The turning output of a robot arm's large joint: it links the reducer to the next piece of the arm. Heights are from the seam between the two, positive toward the reducer.
- Reducer: output ring 85 across, its face at 6, with twelve M4 threads, 8 deep, on a 77 circle.
- An O-ring of 66 × 1.5 must keep grease in at that face.
- Next piece: a socket of 100 bore, 12.3 deep, with eight radial M4 screws 5 from its mouth and a notch for a 4 mm clocking pin, 4.5 from the mouth and midway between two of the screws.
- A cable tube ends here on the axis: 20 across, with a 22 shoulder facing the flange at 4.8. It must turn with the output.
- The joint's housing surrounds it with a bore of 111. Next to the seam, from 0 to 2, a plastic slide ring of 109.4 bore lies round it.
- Load: up to 200 N m, as torque or as bending.
- 450 a year.

All the faces are round and share one axis, so it is a turned part: 6061 bar in two chuckings, then drilled in a jig.

A web 8 mm thick lies against the reducer. A rim around it, 3 mm higher, centres the output ring at 85. Twelve M4 screws go through the web: 200 N m on a 38.5 radius is 430 N each, which the friction of tightened screws can carry. Screws 14 long reach 6 mm into the reducer.

The O-ring lies in a recess 69 across and 1.2 deep, so it is squeezed by a fifth. The same floor, at 4.8, stops the cable tube's shoulder, and the 20 bore holds the tube's end for bonding.

The spigot is 99.96 across and 12 long. Its wall is 7 mm, ten turns of thread for the radial M4. In bending the worst of these carries about 1 kN, or 114 MPa in shear. The outside is 109, which leaves 1 mm to the housing and 0.2 to the slide ring.

CAD program (OpenSCAD, mm):

```openscad
// Large output flange.

$fn = 96;

clearance = 4.5;  // M4
spigot_r = 50;
spigot = 12;
spigot_bore_r = 43;
band = 10;
seam_screws = 8;
face = 6;
gear_r = 55;
out_r = 42.5;
out_circle_r = 38.5;
screws = 12;
o_ring = [66, 1.5];
m = 4;
journal_r = 10;
seam_pin = 4;
output_web = 2;
seam_pin_z = 4.5;
eps = 0.3;

gland_r = o_ring[0] / 2 + o_ring[1];
gland_z = face - 0.8 * o_ring[1];

function xy(p) = [p[0], p[1]];
function toward(a, b, d) = a + (b - a) * d / norm(b - a);

// The corners of a turned profile. A third number at a corner is its chamfer.
function chamfered(profile) =
    let (n = len(profile))
    [for (i = [0 : n - 1])
        let (corner = profile[i], at = xy(corner))
        for (other = len(corner) == 2 ? [at] : [xy(profile[(i + n - 1) % n]), xy(profile[(i + 1) % n])])
            len(corner) == 2 ? at : toward(at, other, corner[2])];

output_profile = [
    [journal_r + 0.01, -output_web, 0.3],
    [spigot_bore_r, -output_web],
    [spigot_bore_r, -spigot, 0.5],
    [spigot_r - 0.02, -spigot, 0.8],
    [spigot_r - 0.02, 0],
    [gear_r - 0.5, 0],
    [gear_r - 0.5, face + 3, 0.5],
    [out_r, face + 3, 0.5],
    [out_r, face],
    [gland_r, face],
    [gland_r, gland_z],
    [journal_r + 0.01, gland_z, 0.2]
];

// A hole through the spigot's wall.
module spigot_hole(d, angle, z) {
    rotate([0, 0, angle])
        translate([spigot_bore_r - eps, 0, z])
            rotate([0, 90, 0])
                cylinder(d = d, h = spigot_r - spigot_bore_r + 2 * eps);
}

module spigot_holes() {
    for (k = [0 : seam_screws - 1])
        spigot_hole(m, 360 * (k + 0.5) / seam_screws, -band / 2);
    spigot_hole(seam_pin, 0, -seam_pin_z);
}

module output_holes() {
    for (k = [0 : screws - 1])
        rotate([0, 0, 360 * k / screws])
            translate([out_circle_r, 0, -output_web - eps])
                cylinder(d = clearance, h = face + output_web + 2 * eps);
}

difference() {
    rotate_extrude($fn = 360)
        polygon(chamfered(output_profile));
    output_holes();
    spigot_holes();
}
```
